The see-through drum under a toy arm needs a floor that joins its wall to six flat feet, at 100,000 a year. Measured from the drum's axis, the wall's outer face is at 76 mm, and its twelve tenons, 3.22 mm square at the root, 3.12 mm at the tip and 5 mm long, point down at 69 mm radius, 17 and 38 degrees to either side of 0, 120 and 240 degrees. A foot lies beneath at every 60 degrees from 0, each with two upright snap pins at 65.45 mm along its line and 6.35 mm to either side, made for 4.2 mm holes with a recess 5.4 mm wide and 1 mm deep at both ends, through 6.15 mm. The whole arm, about 11 N, rests on it and may lean on two or three feet; children push it together by hand and knock it about.

See-through and safe against knocks points to polycarbonate. Injection moulding forms all the holes and sockets in one shot.

Everything that joins sits near the edge, so the middle can go. A hexagonal opening, 100 mm across its flats, takes out 8,660 mm², which at 2 mm thickness saves about 21 g. What remains is a flat 2 mm face on top with 2 mm rims below, along the outer edge and round the opening. They stiffen the ring against feet that carry unequal loads.

Pins and tenons need depth, so each has a 7.8 mm boss of the full 6.15 mm. The tenon sockets are 3.25 mm square, with a small crush rib on each flat and 3.1 mm between opposite ribs. They grip by a few hundredths and stay gentle on the polycarbonate. Three more pin holes at each foot are spare. The mould parts under the flat face and opens straight.

The model, in CadQuery:

```python
"""Drum floor."""

from math import cos, radians, sin
import cadquery as cq

P = 12.7
LAYER = 6.35
PLAY = 0.2  # the floor is this much thinner than its layer
T = LAYER - PLAY
HOLE = 4.2
SEAT, SEAT_DEPTH = 5.4, 1.0  # counterbore for a pin's flange or barb
BOSS = 7.8
DRAFT = 1
SHAFT_R = 0.6
SHAFT_SOCKET = 3.25
CRUSH_GAP, CRUSH_W, CRUSH_LAND, CRUSH_RAMP = 3.1, 0.4, 1.0, 0.6
DRUM_R, RING_WEB, RING_RIM = 76, 2.0, 2.0
FLOOR_OPENING = 50
POST_R = 69.0
POST_ANGLES = (-38, -17, 17, 38)
HIGH_LEGS, LOW_LEGS = (60, 180, 300), (0, 120, 240)
HIGH_FOOT_R = 148  # from the drum's axis; the feet's pins lie 6.5 pitches further in
FOOT_PIN_R = HIGH_FOOT_R - 6.5 * P


def polar(length, angle):
    return (length * cos(radians(angle)), length * sin(radians(angle)))


def round_the_drum(legs, *points):
    """Each point, with its mirror image, at each of these angles."""
    spots = [(r, side * t) for r, t in points for side in ((1, -1) if t else (1,))]
    return [
        (x * cos(radians(leg)) - y * sin(radians(leg)), x * sin(radians(leg)) + y * cos(radians(leg)))
        for leg in legs
        for x, y in spots
    ]


POST_HEADINGS = [leg + a for leg in LOW_LEGS for a in POST_ANGLES]
POSTS = [polar(POST_R, angle) for angle in POST_HEADINGS]
FLOOR_HOLES = round_the_drum(HIGH_LEGS + LOW_LEGS, (FOOT_PIN_R, P / 2), (FOOT_PIN_R - P / 2, 0), (FOOT_PIN_R - P / 2, P))


def pin_hole():
    seat = cq.Workplane("XY").circle(SEAT / 2).extrude(SEAT_DEPTH, both=True)
    return (
        cq.Workplane("XY")
        .circle(HOLE / 2)
        .extrude(T / 2, both=True)
        .union(seat.translate((0, 0, T / 2)))
        .union(seat.translate((0, 0, -T / 2)))
    )


def rounded_square(size, corner):
    return cq.Sketch().rect(size, size).vertices().fillet(corner)


def square_bore(size):
    """A square bore for a tenon, with a lead-in at both ends."""
    inner = rounded_square(size, SHAFT_R)
    outer = rounded_square(size + 0.6, SHAFT_R + 0.3)
    lead_in = (
        cq.Workplane("XY", origin=(0, 0, T / 2 - 0.3))
        .placeSketch(inner, outer.moved(cq.Location(cq.Vector(0, 0, 0.3))))
        .loft()
    )
    return (
        cq.Workplane("XY")
        .placeSketch(inner)
        .extrude(T / 2, both=True)
        .union(lead_in)
        .union(lead_in.mirror("XY"))
    )


def shaft_socket():
    """A sliding square bore, with a short crush rib in the middle of each flat."""
    crest, foot = CRUSH_GAP / 2, SHAFT_SOCKET / 2
    rib = (
        cq.Workplane("XZ")
        .polyline([
            (crest, -CRUSH_LAND / 2),
            (foot, -CRUSH_LAND / 2 - CRUSH_RAMP),
            (foot, CRUSH_LAND / 2 + CRUSH_RAMP),
            (crest, CRUSH_LAND / 2),
        ])
        .close()
        .extrude(CRUSH_W / 2, both=True)
    )
    tool = square_bore(SHAFT_SOCKET)
    for i in range(4):
        tool = tool.cut(rib.rotate((0, 0, 0), (0, 0, 1), 90 * i))
    return tool


def hexagon(flats, corner):
    """A hexagon with its flats toward the feet."""
    corners = [polar(flats / cos(radians(30)), 30 + 60 * i) for i in range(6)]
    return cq.Sketch().polygon(corners + corners[:1]).vertices().fillet(corner)


opening = FLOOR_OPENING
holes = FLOOR_HOLES

under, depth = cq.Plane(origin=(0, 0, T / 2 - RING_WEB), xDir=(1, 0, 0), normal=(0, 0, -1)), T - RING_WEB

hollow = cq.Solid.makeCone(DRUM_R - RING_RIM, DRUM_R - RING_RIM - 0.1, depth, pnt=cq.Vector(0, 0, -T / 2))
ring = cq.Workplane(under).circle(DRUM_R).extrude(depth, taper=DRAFT).cut(cq.Workplane(obj=hollow))
ring = ring.union(
    cq.Workplane(under).placeSketch(hexagon(opening + RING_RIM, 2 + RING_RIM)).extrude(depth, taper=DRAFT)
)
ring = ring.union(
    cq.Workplane("XY", origin=(0, 0, T / 2 - RING_WEB)).circle(DRUM_R).extrude(RING_WEB, taper=DRAFT)
)

boss = cq.Solid.makeCone(BOSS / 2, BOSS / 2 + 0.1, depth)
ring = ring.union(
    cq.Workplane("XY", origin=(0, 0, -T / 2))
    .pushPoints(holes + POSTS)
    .eachpoint(lambda loc: boss.moved(loc))
)

ring = ring.cut(
    cq.Workplane("XY", origin=(0, 0, -T / 2)).placeSketch(hexagon(opening, 2)).extrude(T, taper=DRAFT)
)

pin = pin_hole().val()
ring = ring.cut(cq.Workplane("XY").pushPoints(holes).eachpoint(lambda loc: pin.moved(loc)))

socket = shaft_socket().translate((POST_R, 0, 0))
for angle in POST_HEADINGS:
    ring = ring.cut(socket.rotate((0, 0, 0), (0, 0, 1), angle))

result = ring
```
